A toy robot drives on two front wheels and needs a third point of support at the back, which slides over paper in any direction while the robot turns.

- It mounts in a plastic floor pan 1.5 mm thick, whose underside is 4.6 mm above the paper.
- The pan has a round hole, 2.7 mm at the top and 3.0 mm at the underside.
- Above the pan, 2.5 mm of height is free.
- Running load 0.24 N. When someone presses on the toy, 50 N.
- It must not scratch or mark paper, catch on its edges or come out in a fall.
- 200,000 a year.

Low friction on paper in every direction asks for a round, smooth nose and a slippery plastic, so the skid is a moulded acetal body of revolution. The nose has a 2 mm radius and reaches 4.6 mm below the pan, exactly to the paper.

A shoulder 4.6 mm across bears on the pan's underside. Round the 3.0 mm hole it leaves 9.5 mm² of contact, so 50 N presses with 5.3 MPa, which both plastics bear.

A 2.6 mm peg passes through the hole and is staked hot into a head 4 mm across and 0.7 mm high. That holds without a screw or glue and stays inside the free height. The program draws the peg as staked; it is moulded straight and 3.5 mm long, since the head takes 8.8 mm³ and the gap in the hole 1.6 mm³. The mould parts at the shoulder and is gated there, so neither flash nor a gate scar touches the paper.

The part in FreeCAD (millimetres):

```python
"""Skid."""

import math
import FreeCAD as App
import Part
from FreeCAD import Vector

play = 0.1
pan_z = 4.6
pan = 1.5
skid_d = 4.6
skid_nose = 2
skid_peg_d = 2.6
stake_d = 4
stake_height = 0.7


def skid_body(peg):
    """The shoulder lies at z = 0, with a peg of that length above it and the round nose below."""
    lean = math.atan2(skid_d / 2 - skid_nose - play, pan_z)
    nose_x = skid_nose + play - skid_nose / math.tan(math.pi / 4 + lean / 2)
    nose_z = skid_nose - pan_z

    def nose_point(angle):
        return Vector(nose_x + skid_nose * math.cos(angle), 0, nose_z + skid_nose * math.sin(angle))

    low = Vector(nose_x, 0, -pan_z)
    middle = nose_point(-(math.pi / 2 + lean) / 2)
    high = nose_point(-lean)
    nose = Part.Arc(low, middle, high).toShape()
    outline = Part.makePolygon([
        high,
        Vector(skid_d / 2, 0, 0),
        Vector(skid_peg_d / 2, 0, 0),
        Vector(skid_peg_d / 2, 0, peg),
        Vector(0, 0, peg),
        Vector(0, 0, -pan_z),
        low,
    ])
    section = Part.Face(Part.Wire([nose] + outline.Edges))
    return section.revolve(Vector(0, 0, 0), Vector(0, 0, 1), 360)


def make_skid():
    """Its peg is staked hot over the pan."""
    stake = Part.makeCylinder(stake_d / 2, stake_height, Vector(0, 0, pan))
    return skid_body(pan).fuse(stake)


result = make_skid()
Part.show(result)
```
